Fittings have to screw into a thin plastic tank and be changed in the field. We need a threaded port for the tank's outlet and for its level sensor; both places use the same one, 400 a year.

The tank is HDPE with a 3 mm wall and a 24 mm hole. Take the wall's outer face as datum. Each fitting has an M16 x 1.5 stud, 17 mm long under a flat shoulder of 26 mm diameter, and seals with an O-ring of 16 mm bore and 2 mm section under that shoulder. Inside the tank there is at least 25 mm of free depth. The joint to the tank must be tight for good and can't rely on glue, which doesn't hold on this plastic. The liquid is pesticide mix at very low pressure, about 0.04 bar. Hoses tug at the fitting now and then.

Glue is ruled out, so the port is welded, and it must be of the tank's own plastic. I turn it from HDPE rod; a round piece can be spun in place, so friction makes the weld.

A flange of 32 mm diameter and 4 mm thickness lies on the wall's outer face and gives a weld ring 4 mm wide round the hole. A 23.8 mm spigot centres it with 0.1 mm of play a side and reaches 14 mm in from that face.

The whole boss is 18 mm long, so the 17 mm stud doesn't stick out of it. Soft plastic needs a long thread, and the M16 x 1.5 runs for 16.5 mm. A recess in the flange, 21.2 mm wide and 1.5 deep, squeezes the 2 mm O-ring by a quarter when the shoulder comes down flat. At the outlet, the inner end stands 11 mm above the tank's floor and holds back a little liquid.

CAD program (build123d, mm):

```python
"""Port boss."""

from typing import NamedTuple
from build123d import *

PITCH = {3: 0.5, 4: 0.7, 5: 0.8, 6: 1}
LEAD = 0.5
PORT_HOLE = 24
PORT_FLANGE_D = 32
PORT_FLANGE_T = 4
PORT_L = 18
PORT_THREAD = 16
PORT_PITCH = 1.5
PORT_SEAL_D, PORT_SEAL_H = 21.2, 1.5  # recess for an O-ring 16 x 2, squeezed 25 %
DOWN = Vector(0, 0, -1)


class Bore(NamedTuple):
    """A hole from its mouth. thread: the length tapped at d; fit: reamed or bored; lead: chamfer at the mouth."""
    at: tuple
    along: tuple
    d: float
    depth: float
    thread: float = 0
    pitch: float = 0
    fit: bool = False
    lead: float = 0

    @property
    def core(self):
        return round(self.d - self.pitch, 2)


def tapped(at, along, d, length, through=False, pitch=None):
    pitch = pitch or PITCH[d]
    return Bore(at, along, d, length if through else length + 3 * pitch, length, pitch)


def cut_holes(bores):
    """Takes the holes out of the part that is being built."""
    tools = []
    for b in bores:
        mouth = Plane(b.at, z_dir=b.along)
        tool = Solid.make_cylinder(b.core / 2, b.depth, mouth)
        if b.thread:
            tool = tool.fuse(Solid.make_cylinder(b.d / 2, b.thread, mouth))
        if b.lead:
            tool = tool.fuse(Solid.make_cone(b.d / 2 + b.lead, b.d / 2, b.lead, mouth))
        tools.append(tool)
    add(tools, mode=Mode.SUBTRACT)


def outline(points, plane=Plane.XY, radius=0):
    """A closed outline; a third number rounds that corner, radius the others."""
    with BuildSketch(plane) as sketch:
        with BuildLine():
            Polyline(*[p[:2] for p in points], close=True)
        make_face()
        for p in points:
            if r := p[2] if len(p) > 2 else radius:
                fillet(sketch.vertices().sort_by_distance((*p[:2], 0))[0], r)
    return sketch.sketch


def turned(outside, inside=(), axis=Axis.Z):
    """Revolves a section given as (diameter, place along the axis) points, both lists rising."""
    inside = inside or [(0, outside[0][1]), (0, outside[-1][1])]
    points = [(d / 2, z) if axis == Axis.Z else (z, d / 2) for d, z in [*outside, *inside[::-1]]]
    revolve(outline(list(dict.fromkeys(points)), Plane.XZ), axis)


PORT_END = PORT_FLANGE_T - PORT_L
PORT_OUTSIDE = [(PORT_HOLE - 1.2, PORT_END), (PORT_HOLE - 0.2, PORT_END + LEAD), (PORT_HOLE - 0.2, 0), (PORT_FLANGE_D, 0), (PORT_FLANGE_D, PORT_FLANGE_T)]
PORT_RECESS = Bore((0, 0, PORT_FLANGE_T), DOWN, PORT_SEAL_D, PORT_SEAL_H)
PORT_BORE = tapped((0, 0, PORT_FLANGE_T - PORT_SEAL_H), DOWN, PORT_THREAD, PORT_L - PORT_SEAL_H, through=True, pitch=PORT_PITCH)

with BuildPart() as boss:
    turned(PORT_OUTSIDE)
    cut_holes([PORT_RECESS, PORT_BORE])

result = boss.part
```
